An equipment box sits within the welded frame of a vacuum lifter for glass; this part is its floor, sides and control panel, and two separate end walls are welded into it at its -y and +y ends. The opening is 360 mm in x by 374 mm in y, with 4 mm weld fillets in its corners. From the centre of the underside, support ledges have 8.5 mm holes at (±160, ±120). Contents of about 7 kg stand up to 115 mm high: a pump on four M4 studs at (-55 ±36, -124 ±39), a battery strap with M5 screws at (-83, ±65), a circuit board at (-85 ±65, 121 ±35), a manifold with M5 screws at (14, ±36), and wire saddles at (-8, 131), (122, 70) and (122, -60). Four 22 mm controls and two instruments, 32 x 32 and 40 x 22 mm, must be readable lying flat and hanging with +x down. Pump heat and battery gas must escape. A lid closes the top; 200 a year.

At 200 a year, one laser-cut blank of 1.5 mm DC01 with five bends replaces several welded pieces and needs no tooling of its own. It measures 354 x 368 mm, 3 mm clear of the frame all round for the weld fillets, and is 128 mm high.

The upper +x edge is cut back by 60 mm at 45 degrees. That panel faces up when the lifter lies flat, and outwards and down at the user when it hangs. All controls sit there in one row; notches in the round holes stop them turning.

Flanges 21 mm wide along both sides of the top carry eight of the lid's clinch nuts. The floor has clinch-nut holes for ledges and strap, standoff holes for the board and plain holes for pump and manifold. Five slots of 4 x 44 mm under the pump's motor let out heat and, while the lifter hangs, gas. Lying flat, these slots alone fail to vent the battery: hydrogen rises, but they lie 128 mm below the lid, so on charge it gathers up there, near a motor whose brushes spark. The designer of the end walls is therefore asked for a slot of 4 x 44 mm in each, lengthwise in x, centred at x = -140 and 13 mm below the lid; that is high up both lying and hanging, and these walls stay upright, so no rain falls in. This part has no such place, as its -x side faces the sky while the lifter hangs and its panel while it lies; so safe charging depends on the end walls' slots, and this part leaves them uncovered. Until both walls have theirs, no box may be made.

The part in CadQuery (millimetres):

```python
"""Box body. The centre of its underside lies at (0, 0, 65)."""

import cadquery as cq

TUBE = 60
CUP_X = 210
AXIS_Z = 95  # centre of the frame's tubes
FRAME_BOTTOM = AXIS_Z - TUBE / 2
CROSS_Y, CROSS_L = 217, 2 * CUP_X - TUBE
RESERVE_X = 44
LEDGE_X = 160
LEDGE_Y = 120
SHEET, BEND_R = 1.5, 1.5
BOX_PLAY = 3  # its corners clear the frame's fillet welds, 4 in the leg
BOX_X, BOX_Y, BOX_TOP = CROSS_L / 2 - BOX_PLAY, CROSS_Y - TUBE / 2 - BOX_PLAY, 193
SLOPE, FLANGE = 60, 21  # the control panel falls by 45 degrees
RIDGE_X = BOX_X - SLOPE
COVER_XS = (-166, -30, 106)
COVER_Y = 173
COVER_SCREWS = [(x, k * COVER_Y / 3) for x in COVER_XS[::2] for k in (-3, -1, 1, 3)] + [(COVER_XS[1], s * COVER_Y) for s in (-1, 1)]
NUT_M5_HOLE = 6.4
NUT_M6_HOLE = 8.7
STANDOFF_D = 4.2
CLEAR_M4 = 4.5
CLEAR_M5 = 5.5
SELECTOR_Y, BUTTON_PITCH = 140, 63
RED_Y, GREEN_Y, STOP_Y = (SELECTOR_Y - k * BUTTON_PITCH for k in (1, 2, 3))
BUTTON_HOLE, NOTCH_W, NOTCH_TO = 22.3, 3.2, 13  # IEC 60947-5-1, 22 mm
SENSOR_Y = -102
SENSOR_CUT = 32
METER_Y = -150
METER_CUT = (40, 22)
BATTERY_X = -83
STRAP_SCREW_Y = 65
PUMP_AT = (-50, -124, 102)
FOOT_X = -5
BUFFER_PITCH = 72
BUFFER_Y = 39
BUFFERS = [(PUMP_AT[0] + FOOT_X + s * BUFFER_PITCH / 2, PUMP_AT[1] + t * BUFFER_Y) for t in (-1, 1) for s in (-1, 1)]
LOUVRE, LOUVRE_PITCH, LOUVRES, LOUVRE_X = (4, 44), 10, 5, -125
RESERVE_GALLERY = 11
MANIFOLD_X = RESERVE_X - RESERVE_GALLERY
MANIFOLD_SCREWS = [(-19, -36), (-19, 36)]
BOARD_AT = (-85, 121)
BOARD_HOLES = (130, 70)
BOARD_SCREWS = [(BOARD_AT[0] + s * BOARD_HOLES[0] / 2, BOARD_AT[1] + t * BOARD_HOLES[1] / 2) for s in (-1, 1) for t in (-1, 1)]
XH = 2.5
XT = 7.2
SOCKETS = {"battery": (-59, -20, 2, XT), "pump": (-59, 0, 2, XT), "charger": (-62, 24, 2, XH), "sounder": (10, 26, 2, XH),
           "panel": (56, 10, 15, XH), "valves": (56, -21, 6, XH)}  # x, y, pins, pitch
LOOM_X = 104
SADDLE_HOLE = 4.8
SADDLES = [(-8, BOARD_AT[1] + SOCKETS["panel"][1], 90), (LOOM_X + 18, 70, 0), (LOOM_X + 18, -60, 0)]  # x, y, turn

BOX_SECTION = [(-BOX_X, BOX_TOP), (-BOX_X, FRAME_BOTTOM), (BOX_X, FRAME_BOTTOM), (BOX_X, BOX_TOP - SLOPE), (RIDGE_X, BOX_TOP)]
SLOPE_MIDDLE = cq.Plane(origin=(BOX_X - SLOPE / 2, 0, BOX_TOP - SLOPE / 2), xDir=(1, 0, -1), normal=(1, 0, 1))
LEDGES = [(s * LEDGE_X, t * LEDGE_Y) for s in (-1, 1) for t in (-1, 1)]
STRAP_SCREWS = [(BATTERY_X, s * STRAP_SCREW_Y) for s in (-1, 1)]
MANIFOLD_FIXINGS = [(MANIFOLD_X + x, y) for x, y in MANIFOLD_SCREWS]


def panel_holes(body):
    buttons = [(0, y) for y in (SELECTOR_Y, RED_Y, GREEN_Y, STOP_Y)]
    panel = cq.Workplane(SLOPE_MIDDLE)
    return (
        body.copyWorkplane(panel).pushPoints(buttons).circle(BUTTON_HOLE / 2).cutBlind(-2 * SHEET)
        .copyWorkplane(panel).pushPoints([(x, y + NOTCH_TO / 2) for x, y in buttons]).rect(NOTCH_W, NOTCH_TO).cutBlind(-2 * SHEET)
        .copyWorkplane(panel).center(0, SENSOR_Y).rect(SENSOR_CUT, SENSOR_CUT).cutBlind(-2 * SHEET)
        .copyWorkplane(panel).center(0, METER_Y).rect(*METER_CUT).cutBlind(-2 * SHEET)
    )


def floor_holes(body):
    floor = cq.Workplane("XY", origin=(0, 0, FRAME_BOTTOM))
    for places, d in ((LEDGES, NUT_M6_HOLE), (STRAP_SCREWS, NUT_M5_HOLE), (BOARD_SCREWS, STANDOFF_D), (BUFFERS, CLEAR_M4), (MANIFOLD_FIXINGS, CLEAR_M5),
                      ([at[:2] for at in SADDLES], SADDLE_HOLE)):
        body = body.copyWorkplane(floor).pushPoints(places).circle(d / 2).cutBlind(SHEET)
    # the pump's exhaust and heat leave here, the battery's gas only while the lifter hangs
    return (
        body.copyWorkplane(floor).center(LOUVRE_X, PUMP_AT[1])
        .rarray(LOUVRE_PITCH, 1, LOUVRES, 1).slot2D(LOUVRE[1], LOUVRE[0], 90).cutBlind(SHEET)
    )


# the bent sheet, open at both ends and between the top flanges
body = (
    cq.Workplane("XZ").polyline(BOX_SECTION).close().extrude(BOX_Y, both=True)
    .edges("|Y").fillet(BEND_R + SHEET)
    .faces("|Y").shell(-SHEET)
)
opening = (
    cq.Workplane("XY", origin=((RIDGE_X - BOX_X) / 2, 0, BOX_TOP))
    .box(RIDGE_X + BOX_X - 2 * FLANGE, 2 * BOX_Y + 2, 4 * SHEET)
)
body = body.cut(opening)

body = floor_holes(body)
body = panel_holes(body)
body = (
    body.copyWorkplane(cq.Workplane("XY", origin=(0, 0, BOX_TOP)))
    .pushPoints(COVER_SCREWS[:-2]).circle(NUT_M5_HOLE / 2).cutBlind(-SHEET)
)

result = body
```
